In a hand-cranked dividing head, 40 crank turns must give one turn of the spindle. This wheel sits on the spindle. Lengths are from the plane of the worm's axis, square to the spindle.

- Worm: nitrided steel, one right-hand start, module 1.5, 20 degree pressure angle, 18 mm pitch and 21 mm outside diameter, 39 mm from the spindle line.
- Spindle seat: 32 mm k5, from 6 mm behind to 13 mm ahead, where the front bearing's inner ring, 44 mm across, begins.
- Key: 5 mm wide, 16 mm long, centred 3.5 mm ahead, standing 2 mm out of the seat.
- A 45 mm lock nut behind clamps wheel and bearing together.
- Room: a 68 mm bore. From 10 mm ahead a fixed ring narrows it to 56 mm.
- Torque: 20 N m, mostly at standstill. The worm dips in oil.
- Quantity: 1,500 a year.

One start and 40 teeth give the ratio. At 30 mm pitch radius the 20 N m puts 20 / 0.030 = 670 N on the teeth. A plain helical wheel would meet the worm at a point, so the middle of the rim is hollowed to a 7.5 mm radius about the worm's axis. There the teeth wrap the worm and touch it along a line.

The toothed rim is 14 mm wide and ends 3 mm before the fixed ring. A 42 mm hub goes on through the ring to the bearing, so that the nut can clamp both. At the other end the wheel stands 1 mm past its seat, and the nut presses on the wheel and not on the spindle's step.

The hub also gives the key its full length. The key carries 20 / 0.016 = 1,250 N on 2 x 11 mm, or 57 MPa.

Phosphor bronze runs well on a hard steel worm and takes the wear itself. The blank is turned, hollow included, and broached. A hob with the worm's 18 mm pitch diameter cuts the teeth: first along the rim with the axes 39.45 mm apart, then straight in to 39 mm at the middle plane, which finishes the throat.

The model, in CadQuery:

```python
"""Worm wheel. In its throat the teeth wrap the worm, and touch it along a line.

z = 0 is the rear face, 7 mm behind the plane of the worm's axis; z points ahead, to the bearing.
"""

from math import acos, atan, atan2, cos, degrees, hypot, pi, radians, sin, sqrt, tan
import cadquery as cq

WHEEL_BORE = 32
KEY_W = 5
BEARING_Y = 11
MODULE, TEETH, WORM_PITCH_D, BACKLASH = 1.5, 40, 18, 0.06
PRESSURE = radians(20)
LEAD, LEAD_ANGLE = pi * MODULE, degrees(atan(MODULE / WORM_PITCH_D))
WORM_Y, WORM_Z = -2, -(MODULE * TEETH + WORM_PITCH_D) / 2
WHEEL_W, WHEEL_SHIFT, WHEEL_HUB_D, WHEEL_KEYWAY = 14, 0.3, 42, 2.3
WHEEL_R, THROAT_R, THROAT_W = MODULE * TEETH / 2, WORM_PITCH_D / 2 - MODULE, 7
WHEEL_Y = WORM_Y - WHEEL_W / 2
WHEEL_L = BEARING_Y - WHEEL_Y


def polar(r, angle):
    return r * cos(radians(angle)), r * sin(radians(angle))


def gear_outline(module, teeth, shift):
    """Involute teeth; the first points along x."""
    pitch = module * teeth / 2
    base, root, tip = pitch * cos(PRESSURE), pitch + module * (shift - 1.25), pitch + module * (shift + 1)
    half = (module * (pi / 2 + 2 * shift * tan(PRESSURE)) - BACKLASH) / (2 * pitch) + tan(PRESSURE) - PRESSURE

    def point(tooth, side, r):
        roll = acos(min(1, base / r))
        return polar(r, 360 * tooth / teeth + side * degrees(half - tan(roll) + roll))

    outline = cq.Workplane("XY").moveTo(*point(0, -1, root))
    for k in range(teeth):
        left, right = [[point(k, side, root + (tip - root) * i / 5) for i in range(6)] for side in (-1, 1)]
        outline = (
            outline.spline(left[1:], includeCurrent=True)
            .threePointArc(polar(tip, 360 * k / teeth), right[5])
            .spline(right[4::-1], includeCurrent=True)
            .threePointArc(polar(root, 360 * (k + 0.5) / teeth), point(k + 1, -1, root))
        )
    return outline.close()


def wheel_gap(z):
    """The gap that the worm's thread rolls out in the wheel, z from the wheel's middle plane."""
    rise, tip = LEAD / (2 * pi), sqrt((WORM_PITCH_D / 2 + 1.25 * MODULE) ** 2 - z ** 2)

    def point(side, reach):
        """Where the thread's flank, so far from the worm's axis, touches the wheel; side 0 is the thread's middle."""
        r = hypot(reach, z)
        flank = side * (LEAD / 4 + BACKLASH / 2 - (r - WORM_PITCH_D / 2) * tan(PRESSURE)) - rise * atan(z / reach)
        slope = rise * z / r ** 2 - side * tan(PRESSURE) * reach / r
        x = (WORM_PITCH_D / 2 - reach) / slope if side else 0
        y = -WORM_Z - reach
        return polar(hypot(x, y), degrees(atan2(y, x) + (x - flank) / WHEEL_R))

    left, right = [[point(side, tip + (THROAT_R - 1 - tip) * k / 4) for k in range(5)] for side in (-1, 1)]
    return (
        cq.Workplane("XY", origin=(0, 0, WHEEL_W / 2 + z))
        .moveTo(*left[4])
        .spline(left[3::-1], includeCurrent=True)
        .threePointArc(point(0, tip), right[0])
        .spline(right[1:], includeCurrent=True)
        .close()
        .val()
    )


# Beside the throat the teeth run out as helical ones
twist = degrees(WHEEL_W * tan(radians(LEAD_ANGLE)) / WHEEL_R)
teeth = (
    gear_outline(MODULE, TEETH, WHEEL_SHIFT)
    .twistExtrude(WHEEL_W, twist)
    .rotate((0, 0, 0), (0, 0, 1), 180 / TEETH - twist / 2)
)
throat = cq.Workplane(obj=cq.Solid.makeTorus(-WORM_Z, THROAT_R, cq.Vector(0, 0, WHEEL_W / 2), cq.Vector(0, 0, 1)))
gap = cq.Solid.makeLoft([wheel_gap(THROAT_W * k / 4) for k in range(-2, 3)])
gaps = cq.Workplane("XY").polarArray(0, 0, 360, TEETH).eachpoint(lambda loc: gap.moved(loc))

hub = cq.Workplane("XY", origin=(0, 0, WHEEL_W)).circle(WHEEL_HUB_D / 2).extrude(WHEEL_L - WHEEL_W)
bore = cq.Workplane("XY").circle(WHEEL_BORE / 2).extrude(WHEEL_L)
keyway = cq.Workplane("XY").box(WHEEL_BORE / 2 + WHEEL_KEYWAY, KEY_W, WHEEL_L, centered=(False, True, False))

wheel = teeth.cut(throat).cut(gaps).union(hub).cut(bore).cut(keyway)

result = wheel
```
